A bench-top test box is open underneath until this part closes it. It also carries the box's feet and holds up the middle of the circuit board. Positions in mm from the centre of the housing's rim, z up.

- Housing rim: 162.5 x 98.5 outside, corner radius 4.7, walls 2.5 thick, leaning inward 1.5 degrees as they rise.
- Housing bosses: 5.8 across, at (±69.5, ±36), ending at z = 35, with 2.4 mm holes 10 deep. A radius of 6 round each axis is free beside the board.
- Circuit board: underside at z = 33.4. Pillars 4.4 across can press 150 N onto it at (±19, 0).
- Feet: 10 across, self-adhesive, at (±60, ±38) and (±19, 0).
- It comes off for service and should go back either way round.
- 0 to 60 °C; 2,000 a year.

The bosses end 35 mm above the rim, so a screw from the underside would have to be about 45 mm long. I let hollow posts rise from the floor instead. The screw head sits at the top of a 7 mm well, and a 2.9 x 9.5 tapping screw is enough. Post walls and end webs are 1.8 mm. At 10.6 mm across, the post tops clear the board by 0.7 mm.

The posts are 35.2 mm high, which leaves 0.2 mm open under the rim, so the screws clamp post on boss and not the rim.

Two tubes, 8 mm outside and 5.5 mm in the bore, stand under the board above the middle feet. One carrying all 150 N sees 150 / 26.5 = 5.7 MPa.

A lip 1.5 mm thick and 3 mm high locates the cover with 0.3 mm play a side. Everything is symmetrical, so either way round fits. It is moulded in ABS with a 2.5 mm floor; wells open downward and tubes upward, so two plates release it.

The model, in OpenSCAD:

```openscad
// Cover. Here z = 0 is the floor's upper face, 0.2 mm below the housing's rim.

$fn = 96;

LENGTH = 160;
WIDTH = 96;
CORNER_R = 3.5;
SHELL_H = 47.5;
WALL = 2.5;
INSIDE_R = 0.65;
LEAST_CORNER_R = 1.5;
DRAFT = 1.5;  // of the walls
CORE_DRAFT = 0.5;  // of posts, tubes and wells
FLARE = SHELL_H * tan(DRAFT);
LEAN = tan(CORE_DRAFT);
BOSS_H = 10;
CLEAR_D = 3.5;
POSTS = [for (x = [-69.5, 69.5], y = [-36, 36]) [x, y]];  // the cover's screws
WELL_D = 7;
WELL_WALL = 1.8;
LIP = 1.5;
LIP_H = 3;
LIP_PLAY = 0.3;
SEAM = 0.2;  // under the rim, so that the cover's screws always clamp post on boss
POST_H = SHELL_H - WALL - BOSS_H + SEAM;
PILLARS = [for (x = [-19, 19]) [x, 0]];
TUBE_D = 8;
TUBE_BORE = 5.5;
BOARD_T = 1.6;

high = POST_H - BOARD_T;
deep = POST_H - WELL_WALL + WALL;

ARC_STEPS = 16;  // per fillet
EPS = 0.01;

function rim_r(inset = 0) = max(CORNER_R + FLARE - inset, LEAST_CORNER_R);

// The case's outline at the parting line, so far inside the outer wall,
// spanned by a round child at each corner's centre
module rim(inset = 0) {
    x = LENGTH / 2 + FLARE - inset - rim_r(inset);
    y = WIDTH / 2 + FLARE - inset - rim_r(inset);
    hull()
        for (sx = [-1, 1], sy = [-1, 1])
            translate([sx * x, sy * y, 0])
                children();
}

// A cone that narrows upwards to radius r, with its upper edge rounded
module plug(r, h, draft, fillet) {
    centre = r + fillet * tan(draft) - fillet / cos(draft);
    rotate_extrude()
        polygon(concat(
            [[0, 0], [r + h * tan(draft), 0]],
            [for (i = [0:ARC_STEPS])
                let (a = draft + (90 - draft) * i / ARC_STEPS)
                [centre + fillet * cos(a), h - fillet + fillet * sin(a)]],
            [[0, h]]
        ));
}

// A cone that narrows upwards to radius r, with a fillet where it meets the floor
module stem(r, h) {
    centre = r + (h - INSIDE_R) * LEAN + INSIDE_R / cos(CORE_DRAFT);
    rotate_extrude()
        polygon(concat(
            [[0, -EPS], [centre, -EPS]],
            [for (i = [0:ARC_STEPS])
                let (a = 90 - (90 - CORE_DRAFT) * i / ARC_STEPS)
                [centre - INSIDE_R * cos(a), INSIDE_R - INSIDE_R * sin(a)]],
            [[r, h], [0, h]]
        ));
}

module plate() {
    mirror([0, 0, 1])
        rim()
            plug(rim_r() - WALL * tan(DRAFT), WALL, DRAFT, WALL / 2);
}

module lip() {
    inset = WALL + LIP_PLAY;
    translate([0, 0, -EPS])
        rim(inset)
            cylinder(
                h = LIP_H + EPS,
                r1 = rim_r(inset) + EPS * tan(DRAFT),
                r2 = rim_r(inset) - LIP_H * tan(DRAFT)
            );
}

module lip_inside() {
    inset = WALL + LIP_PLAY + LIP;
    translate([0, 0, LIP_H + EPS])
        mirror([0, 0, 1])
            rim(inset)
                plug(rim_r(inset) - LIP_H * tan(DRAFT), LIP_H + EPS, DRAFT, INSIDE_R);
}

// Hollow posts reach up to the shell's bosses; the screws' heads sit at their ends
module posts() {
    for (p = POSTS)
        translate(p)
            stem(WELL_D / 2 + WELL_WALL, POST_H);
}

// Tubes stand under the board
module tubes() {
    for (p = PILLARS)
        translate(p)
            stem(TUBE_D / 2, high);
}

module bores() {
    for (p = PILLARS)
        translate(p)
            cylinder(
                h = high + EPS,
                r1 = TUBE_BORE / 2 - high * LEAN,
                r2 = TUBE_BORE / 2 + EPS * LEAN
            );
}

module wells() {
    for (p = POSTS)
        translate([p.x, p.y, -WALL - EPS])
            plug(WELL_D / 2, deep + EPS, CORE_DRAFT, INSIDE_R);
}

module screw_holes() {
    for (p = POSTS)
        translate([p.x, p.y, POST_H - WELL_WALL - EPS])
            cylinder(h = WELL_WALL + 2 * EPS, d = CLEAR_D);
}

difference() {
    union() {
        difference() {
            union() {
                plate();
                lip();
            }
            lip_inside();
        }
        posts();
        tubes();
    }
    bores();
    wells();
    screw_holes();
}
```
